Dropped screws must not fall onto the rails and belt of a linear table, so the space between two end plates 896 mm apart needs a lid. From the module's centreline and its mounting face, the end plates offer M3 screws at x ±58, z 29. A saddle runs the length underneath, its top at z 29, and reaches round both edges of the lid: its arms stand at x ±64, and its grooves are open from x 51 to 64 down to z 19.5. The table it carries passes above at z 41. Nothing may touch, and nothing can support the lid between its ends. Each machine has two, 400 a year, indoors.

The lid hangs free over 896 mm with a saddle close beneath, so sag decides its shape. A flat 2.5 mm aluminium strip would sink about 6 mm under its own weight and rub.

I add a solid lip, 8 mm wide, down each edge, 12 mm high with the skin. That raises the stiffness about thirtyfold, and the sag falls to 5 × 0.012 × 896⁴ / (384 × 69,000 × 4,950) = 0.3 mm. The underside lies at z 30.5, so 1.2 mm remains over the saddle. The lips hang in the saddle's grooves, after the same sag 1.2 mm above their floor, and 2 mm from the arms.

The section is constant, so it is extruded in 6063 and cut to length. The lips are thick enough for an M3 thread in each end, and the top stays free of screws. Nine shallow grooves run along it.

The part in FreeCAD (millimetres):

```python
"""Y cover. x is from the module's centreline and z from its mounting face; y = 0 lies 68 ahead of the first end plate's inner face, where the lid begins."""

import FreeCAD as App
import Part
from FreeCAD import Vector

BACK = Vector(0, 1, 0)
PITCH = {3: 0.5, 4: 0.7, 5: 0.8, 6: 1, 8: 1.25}

Y_W, Y_H, Y_SPAN = 124, 33, (68, 964)
Y_LIP = 12
Y_LENGTH = Y_SPAN[1] - Y_SPAN[0]


def tap(m, depth, point, way):
    """A blind tapped hole: the thread to two pitches past the screw's tip, and three more of core hole."""
    r, pitch = m / 2, PITCH[m]
    end, core = depth + 2 * pitch, r - pitch / 2
    return [
        Part.makeCylinder(r, end, point, way),
        Part.makeCylinder(core, 3 * pitch, point + way * end, way),
        Part.makeCone(core, 0, 0.6 * core, point + way * (end + 3 * pitch), way),
    ]


def y_cover_profile():
    half = [(Y_W / 2, Y_H), (Y_W / 2, Y_H - Y_LIP), (Y_W / 2 - 8, Y_H - Y_LIP), (Y_W / 2 - 8, Y_H - 2.5)]
    points = half + [(-x, z) for x, z in reversed(half)]
    wire = Part.makePolygon([Vector(x, Y_SPAN[0], z) for x, z in points + points[:1]])
    part = Part.Face(wire).extrude(BACK * Y_LENGTH)

    # round the long edges: the lips and inner corners, then the top
    lower = [e for e in part.Edges if e.Length > Y_LENGTH - 1 and e.CenterOfMass.z < Y_H - 1]
    part = part.makeFillet(1, lower)
    top = [e for e in part.Edges if e.Length > Y_LENGTH - 1 and e.CenterOfMass.z > Y_H - 1]
    part = part.makeFillet(1.5, top)

    grooves = [Part.makeBox(2, Y_LENGTH, 0.8, Vector(10 * k - 1, Y_SPAN[0], Y_H - 0.4)) for k in range(-4, 5)]
    return part.cut(grooves)


# M3 x 20 cover screws, which pass through the 12 thick end plates
holes = []
for y, way in ((Y_SPAN[0], BACK), (Y_SPAN[1], -BACK)):
    for x in (-58, 58):
        holes += tap(3, 20 - 12, Vector(x, y, 29), way)

result = y_cover_profile().cut(holes).removeSplitter()
Part.show(result)
```
